Two upright side plates of a drone's battery tray stand 179 mm apart, and crossbars join them. Each bar meets one 3.4 mm hole in each plate, on the bar's own centreline. A shelf lies along one of its faces and is held by M3 screws 79 mm either side of the middle. In a hard landing the most heavily loaded bar carries 350 N, spread along its length. The tray is outdoors and gets wet now and then. We need 200 bars a year, all alike, so that any bar fits any place.

Square bar is the natural stock: it gives the shelf a flat seat and needs no machining along its length. I use 7.938 mm (5/16 inch) 6061-T6, sawn to 179 mm, drilled and tapped in a jig, then anodised.

Taken as simply supported, 350 N x 179 mm / 8 gives 7.8 N·m. Over a section modulus of 83 mm³ that is 94 MPa, well under what 6061-T6 stands.

Each end has an M3 thread 6 mm deep. The shelf's threads go right through the bar, so it has no top or bottom at assembly. They lie only 10.5 mm from the ends, so the end's tap drill runs just 1 mm past its thread. That leaves 2 mm of metal between the two holes.

The part in OpenSCAD (millimetres):

```openscad
// Tray bar.

$fn = 96;

TAP_DRILL = [[3, 2.5], [4, 3.3], [5, 4.2]];
M3_SHORT = 6;
DRILL_PAST_SHORT = 1;  // of a tap drill beyond its thread
BAR = 7.938;
RAIL_X = 77.5;
CLAMP_FOOT = 12;
TRAY_X = RAIL_X + CLAMP_FOOT;
SHELF_SCREW_X = 79;
eps = 0.01;

module drilled(d, depth) {
    translate([0, 0, -depth])
        cylinder(d = d, h = depth + eps);
}

// Blind threads, with the tap drill running on below them.
module tapped(d, depth, past) {
    drilled(d, depth);
    drilled(lookup(d, TAP_DRILL), depth + past);
}

difference() {
    cube([2 * TRAY_X, BAR, BAR], center = true);

    for (side = [-1, 1])
        translate([side * TRAY_X, 0, 0])
            rotate([0, side * 90, 0])
                tapped(3, M3_SHORT, DRILL_PAST_SHORT);

    for (x = [-SHELF_SCREW_X, SHELF_SCREW_X])
        translate([x, 0, BAR / 2])
            drilled(3, BAR + eps);
}
```
